A small tracked robot has an open-topped sheet steel hull. Its side walls carry the tracks and would move in or out at the top without a tie between them.

- The walls' inner faces are 476 mm apart.
- A steel frame rail, 30 mm wide, runs along the top of each wall. The tie passes under both rails and is welded to them. Their undersides are level.
- Load: up to 1.1 kN along the tie, pull or push, when a track scrapes sideways against a kerb.
- Room along the hull: 42 mm, between the battery's way out and a cable. Room below the rails: 22 mm.
- The hull is painted after welding and works in damp air.
- 100 a year.

The load reverses, so this has to be a strut as well as a tie. A flat bar of 30 x 3 mm, pinned over 476 mm, would buckle at about 0.6 kN. I take rectangular S235 tube, 30 x 20 mm with a 1.5 mm wall, laid flat. Loaded along its axis it would yield, at about 32 kN, before it buckles, and 1.1 kN puts about 8 MPa into its 135 mm² of steel. The welds to the rails lie 10 mm above that axis, so the load also bends the tube: 11 N m on a section modulus of about 840 mm³ adds 13 MPa. That makes about 21 MPa at the top face, still far below the 235 MPa yield. It also stays within the 22 mm below the rails.

The tube is sawn square to 476 mm, so its ends meet both walls, and it crosses the full width of each rail for welding. The walls close its ends, so one 4 mm hole at mid-length lets hot air out during welding. Nothing else is machined. It is powder coated together with the hull.

CAD program (CadQuery, mm):

```python
"""Tie rail. Hangs under the long rails, and keeps the side walls from spreading.

Drawn along x and upside down: in the hull it lies crosswise, with the vent hole facing down.
"""

import cadquery as cq

HULL_W = 480
SKIN = 2
INNER_W = HULL_W - 2 * SKIN
RAIL_W, RAIL_H, RAIL_WALL, RAIL_R = 30, 20, 1.5, 3  # inner frame
VENT = 4

w = RAIL_W
h = RAIL_H
wall = RAIL_WALL
r = RAIL_R
length = INNER_W
holes = [(0, VENT)]

bar = cq.Workplane("XY").box(length, w, h).edges("|X").fillet(r)
cavity = (
    cq.Workplane("XY")
    .box(length, w - 2 * wall, h - 2 * wall)
    .edges("|X")
    .fillet(r - wall)
)
tube = bar.cut(cavity)

for x, d in holes:
    tube = (
        tube.copyWorkplane(cq.Workplane("XY", origin=(0, 0, h / 2)))
        .pushPoints([(x, 0)])
        .hole(d, 2 * wall)
    )

result = tube
```
